We need 60,000 of these a year, three to each servo. Each supports a 1.99 mm hardened steel pin or journal in a glass-filled nylon moulding and gives a gear a face to run against.

Put z = 0 on the moulding's face, positive toward the gear. The seat is a 3.00 mm H7 hole, at least 2.0 mm deep, in a boss at least 5 mm across; one of the three bosses is cut away on one side, to 2.08 mm from the hole's axis. The gear's end face should meet its support at z = 0.4, which sets the end play, so that height matters. One of the three positions has a pin that passes 2.1 mm into the moulding.

The worst load is about 130 N sideways at motor stall, on the pin that hardly turns. The other two positions see up to about 45 N, with a journal turning at up to 1,160 rpm. Everything runs in grease.

Bare nylon would creep under a small steel pin, so the bush has to spread the load and give a metal running surface. Free-cutting brass runs well on hardened steel in grease and turns quickly from rod, which counts at 60,000 a year.

The body is 3.03 mm, a 0.03 mm press in the seat, with a 0.3 mm lead-in so that it starts straight. It is 1.4 mm long, 1.1 mm of it past the lead-in. At 130 N it presses on the nylon with 130 / (3 × 1.1) = 39 MPa.

The flange is 4 mm across, so it stays on the boss even at the cut side, and 0.4 mm thick. It stops the press at the right depth and is the gear's thrust face, so its thickness is held to 0.02 mm. The 2.00 mm bore goes right through, which lets the long pin pass. A 0.15 mm chamfer at the flange guides the shaft in when the case is closed blind.

The part in FreeCAD (millimetres):

```python
"""Pin bush."""

import math
import FreeCAD as App
import Part
from FreeCAD import Vector

LEAD_IN, LEAD_SIDE = 0.3, 0.1  # length of a lead-in, and what it takes off a side of a thin piece
PIN_BORE = 2
BUSH_HOLE, BUSH_L, BUSH_FLANGE_D, BUSH_FLANGE_T, BUSH_PRESS = 3, 1.4, 4, 0.4, 0.03
BORE_CHAMFER = 0.15


def turned(*profile):
    """A solid of revolution about z through (diameter, z) corners."""
    points = [Vector(d / 2, 0, z) for d, z in profile]
    face = Part.Face(Part.makePolygon(points + points[:1]))
    return face.revolve(Vector(0, 0, 0), Vector(0, 0, 1), 360)


def seat_profile(d, end, shoulder):
    """(diameter, z) along the bush's body, from its lead-in to the flange."""
    return [(d - 2 * LEAD_SIDE, end), (d, end + math.copysign(LEAD_IN, shoulder - end)), (d, shoulder)]


hole = BUSH_HOLE
length = BUSH_L
flange_d = BUSH_FLANGE_D

result = turned(
    (PIN_BORE, -length),
    *seat_profile(hole + BUSH_PRESS, -length, 0),
    (flange_d, 0),
    (flange_d, BUSH_FLANGE_T),
    (PIN_BORE + 2 * BORE_CHAMFER, BUSH_FLANGE_T),
    (PIN_BORE, BUSH_FLANGE_T - BORE_CHAMFER),
)
Part.show(result)
```
